Between a stack of insulated live bars and the earthed metal beside it, a busway elbow needs one more barrier.
- The stack is L-shaped, 66.2 mm wide. Its legs run 170 mm and 240 mm from the crossing of their centre lines to the housing's ends.
- The same part lies on both sides of the stack. Beside L3, the outermost phase bar, the earthed metal is the housing, with a weld seam across the corner and sawn edges at both ends. Beside the neutral it is the earth bar, with two flush stud heads. None of these may touch the live bar's own film, which is 0.6 mm thick.
- At each end, on both sides, a rubber strip 5 mm high stands just outside the housing and may need this part as its backing.
- Heat leaves through it: at most 0.4 mm thick.
- Make 3,000 a year.

One flat piece covers the whole elbow, so no seam falls on the weld or the stud heads. It is cut from polyester film on a steel-rule die.

At 0.25 mm it brings the insulation between live bar and earth to 0.85 mm and stays well inside the limit for heat. The width equals the stack's 66.2 mm, so no edge folds into the seals above and below.

The legs are 175 mm and 245 mm long from the corner's centre. The extra 5 mm at each end carries the film past the sawn edges and, beside L3, backs the rubber strip over its full height. The corners are rounded to 1.4 mm inside and 2.6 mm outside.

The model, in FreeCAD:

```python
"""Liner. Keeps weld seam, sawn ends and stud heads off the wraps"""

import math

import FreeCAD as App
import Part
from FreeCAD import Vector

BAR_W = 65
ELBOW_R = 2
FILM = 0.6  # four layers of 125 um polyester with their adhesive
LINER_T = 0.25
STACK_EDGE = BAR_W / 2 + FILM
LEVEL, UPRIGHT = 170, 240
FILLER_H = 5


def bend(x, y, radius):
    """The rounding of a corner whose sides run to +y and -x."""
    d = radius * (1 - math.sqrt(0.5))
    return Part.Arc(Vector(x, y + radius, 0), Vector(x - d, y + d, 0), Vector(x - radius, y, 0)).toShape()


def elbow(width, level=BAR_W, upright=BAR_W):
    """The corner of a bar in its own plane."""
    half, grow = width / 2, (width - BAR_W) / 2
    inner, outer = ELBOW_R - grow, ELBOW_R + grow
    upright_sides = Part.makePolygon([
        Vector(half, -half + outer, 0),
        Vector(half, upright, 0),
        Vector(-half, upright, 0),
        Vector(-half, half + inner, 0),
    ])
    level_sides = Part.makePolygon([
        Vector(-half - inner, half, 0),
        Vector(-level, half, 0),
        Vector(-level, -half, 0),
        Vector(half - outer, -half, 0),
    ])
    outline = Part.Wire(
        upright_sides.Edges + [bend(-half, half, inner)] + level_sides.Edges + [bend(half, -half, outer)]
    )
    return Part.Face(outline)


liner = elbow(2 * STACK_EDGE, LEVEL + FILLER_H, UPRIGHT + FILLER_H).extrude(Vector(0, 0, LINER_T))

result = liner
Part.show(result)
```
